We need 150 rings a year to keep a plastic guide bush in the mouth of a telescopic tube. From the mouth's end face, the steel collar has a 29 mm bore and a groove of 30.4 mm diameter from 4.5 to 6.1 mm deep. The bush's flange, 28.8 mm in diameter, begins at 6 mm. Another groove of 30.4 mm diameter, from 1 to 3 mm deep, takes a felt wiper once the ring is in. A 25 mm carbon tube runs through the centre, and it stays in place while the ring is fitted or removed. When the telescope runs out, the bush is driven towards the mouth with up to 2.9 kN. Dust and oil mist reach this place.

Between collar and tube there are 2 mm to pass through, and that limits the section. Flat wire 1.7 mm deep and 1.5 mm wide fits the passage and the 1.6 mm groove. It is coiled from stainless 301 spring steel, which springs out into the groove. Coiled to the groove's 30.4 mm, it would lie there without pressure. So it is coiled to 31.1 mm outside with a 33° gap, and the program draws it in that free state. Closing it from there to 29 mm stresses the wire to about 850 MPa, so the steel must be full-hard.

Seated, the ring spans 27.0 to 30.4 mm. It overlaps the bush's flange by 0.9 mm all round, which makes about 73 mm² and 40 MPa at 2.9 kN. The groove's side takes about 48 MPa.

Seated, the gap is 25°, or 6.6 mm at the outside. Closing the ring from there to 29 mm uses π x 1.4 = 4.4 mm of it, so the ends do not meet. Closed that far, its inside is still 25.6 mm and clears the tube.

Pushed in square, the 1.5 mm wire would spring into the wiper's 2 mm groove. So one end is led into the deeper groove first, and the rest is worked in after it at a slant.

CAD program (CadQuery, mm):

```python
"""Middle retaining ring, free, as it is coiled. z = 0 is its face towards the mouth, once seated 4.5 mm inside the collar's end face; z points into the tube."""

import cadquery as cq

OUTER_D = 38
MIDDLE_D = 32
INNER_D = 25
TUBE_GAP = 1.5  # all round, between a tube and the next
END_STEP = 1
MOUTH_COLLARS = {  # by the tube that slides in it: outside, the end that it is bonded on, lap, groove as deep as DIN 472
    INNER_D: (MIDDLE_D, MIDDLE_D - 2 * END_STEP, 30, 0.7),
    MIDDLE_D: (41, OUTER_D, 13, 1),
}
SEAT_STEP = 0.5
RETAINER_W = 1.5
RETAINER_DEPTH = 1.7
RETAINER_GAP, RETAINER_SPRING = 25, 8  # degrees: the gap as seated, and how much wider it is when free


def mouth_sizes(d):
    """Bore of the tube that slides on one of diameter d, and bore and grooves of that tube's collar."""
    inside = d + 2 * TUBE_GAP
    return inside, inside + 2 * SEAT_STEP, inside + 2 * (SEAT_STEP + MOUTH_COLLARS[d][3])


d = INNER_D
seated_arc = 360 - RETAINER_GAP
free_arc = seated_arc - RETAINER_SPRING
free_r = (mouth_sizes(d)[2] - RETAINER_DEPTH) / 2 * seated_arc / free_arc  # to the middle of the wire, which keeps its length

ring = (
    cq.Workplane("XZ")
    .moveTo(free_r, RETAINER_W / 2)
    .rect(RETAINER_DEPTH, RETAINER_W)
    .revolve(free_arc, (0, 0, 0), (0, 1, 0))
)

result = ring
```
